On the roof of a packing cell, a cable chain loops over to a moving ram, and its fixed end needs a seat. The seat springs from the vertical front face of a steel roof beam, 100 mm high. The chain stands upright with its middle 184 mm in front of that face; its 120 mm width runs away from the beam and its 35 mm depth along it. Its foot has two holes for M6 screws, 40 mm to each side of the middle of the width and 13 mm outside one broad side. Cables leave downward through the seat. Allow 100 N with jolts; 24 are made a year.

This is a short cantilever with a hole for cables, so one flat plate is enough. I use S235, which welds to the beam, laser-cut at 10 mm thick. That thickness gives the M6 screws their own threads, with no nuts to hold under the roof.

The plate is 75 mm wide and reaches 259 mm from the beam, which puts 75 mm beyond the chain's middle. At the root, 100 N x 184 mm = 18.4 N m. The section modulus is 75 x 10² / 6 = 1,250 mm³, so the stress is 15 MPa and the chain's seat sinks less than 0.2 mm.

A window of 110 x 31 mm lies inside the chain's outline. Cables drop through it, and the chain's walls still rest on metal. Its corners have a 5 mm radius.

CAD program (CadQuery, mm):

```python
"""Chain shelf, with its underside on z = 0. y = 0 is the middle of the chain's width, and the beam's face lies at y = 184.
x runs along the beam from the middle of the chain's bow; the broad side with the foot lies at x = -200."""

import cadquery as cq

LINE_Y = 755
GUIDE_H = 30
COLUMN = (100, 100, 6)
CARRIAGE_T = 12
RAM = (60, 60, 3)
RAIL_BAR = (40, 12)
COLUMN_BACK = RAIL_BAR[1] + COLUMN[1]
RAM_Y = -GUIDE_H - CARRIAGE_T - RAM[1] / 2
CLOSER_Y = LINE_Y - RAM_Y
CHAIN_R = 200
CHAIN = (120, 35)
CHAIN_SCREWS = [(-CHAIN_R - 13, y) for y in (-40, 40)]

left, right, back = -CHAIN_R - 28, -CHAIN_R + CHAIN[1] + 12, CLOSER_Y + COLUMN_BACK - LINE_Y

window = (
    cq.Workplane("XY")
    .box(CHAIN[1] - 4, 110, 10, centered=(True, True, False))
    .edges("|Z")
    .fillet(5)
    .translate((CHAIN[1] / 2 - CHAIN_R, 0, 0))
)

result = (
    cq.Workplane("XY")
    .box(right - left, back + 75, 10, centered=False)
    .translate((left, -75, 0))
    .edges("|Z and <Y")
    .fillet(5)
    .cut(window)
    .faces(">Z")
    .workplane(origin=(0, 0, 10))
    .pushPoints(CHAIN_SCREWS)
    .hole(6)
)
```
